This leg carries the rear end of a weight bench's beam down to a level steel plate.

Take the middle of the plate's top face as datum. The plate is 70 mm fore and aft and 140 mm across. An 8 mm hole through its middle lets the wash before coating run out of the leg. Two M10 locknuts, 17 mm across flats, sit on it 55 mm to each side. The leg's axis starts at the datum and leans 10 degrees toward the bench's middle. Its top must end level at 333 mm, flush with the beam's top, because the pad's board lies on both.

The beam is a steel tube 75 mm wide and 75 mm deep with 1.5 mm walls. It butts against the leg's inner face and will be cut to suit it.

Worst load: 2,930 N straight down on the top, with the foot free to slide. Indoor use, some damp. 20,000 a year.

The load comes down 59 mm away from the foot, because the leg leans, so the leg bends as well as carrying weight: 2,930 N x 59 mm = 173 N·m.

I use mild steel tube, 75 x 50 x 2, with the 75 mm side across the bench. That matches the beam's width, so the beam's side walls meet the leg's side walls and not the middle of a thin face. It also leaves almost 8 mm between the leg's side and the corners of the locknuts. The section modulus fore and aft is about 8,070 mm³, giving 21 MPa in bending. The corners of the welded joints will see more and need a test.

Both ends are sawn at 10 degrees, parallel to each other, so both lie level when the leg leans. The length on the axis is 333 / cos 10° = 338 mm. There are no holes or other cuts. The leg is welded in and powder coated with the frame.

The model, in FreeCAD:

```python
"""Rear leg."""

from math import cos, radians, sin
import FreeCAD as App
import Part
from FreeCAD import Vector

TUBE_W, TUBE_H, TUBE_R = 75, 50, 3
TUBE_WALL = 2
FRAME_TOP = 400
LEAN = 10
FLANGE_T = 4
CROSS_Z = 38
LEAN_COS = cos(radians(LEAN))
LEAN_SIN = sin(radians(LEAN))
CROSS_TOP = CROSS_Z + TUBE_H / 2
FLANGE_TOP = CROSS_TOP + FLANGE_T
REAR_LEG_L = (FRAME_TOP - FLANGE_TOP) / LEAN_COS


def rounded_bar(w, h, r, length):
    bar = Part.makeBox(w, h, length, Vector(-w / 2, -h / 2, -TUBE_H))
    edges = [e for e in bar.Edges if abs(e.tangentAt(e.FirstParameter).z) > 0.5]
    return bar.makeFillet(r, edges)


def tube_bar(w, h, length, wall=TUBE_WALL):
    bore = rounded_bar(w - 2 * wall, h - 2 * wall, TUBE_R - wall, length)
    return rounded_bar(w, h, TUBE_R, length).cut(bore)


length = REAR_LEG_L

# Side profile with both ends level once the leg leans
rise = TUBE_H * LEAN_SIN / LEAN_COS
profile = Part.makePolygon(
    [
        Vector(-TUBE_H, -TUBE_W, -rise),
        Vector(TUBE_H, -TUBE_W, rise),
        Vector(TUBE_H, -TUBE_W, length + rise),
        Vector(-TUBE_H, -TUBE_W, length - rise),
        Vector(-TUBE_H, -TUBE_W, -rise),
    ]
)
side = Part.Face(profile).extrude(Vector(0, 2 * TUBE_W, 0))

result = tube_bar(TUBE_H, TUBE_W, length + 2 * TUBE_H).common(side)
Part.show(result)
```
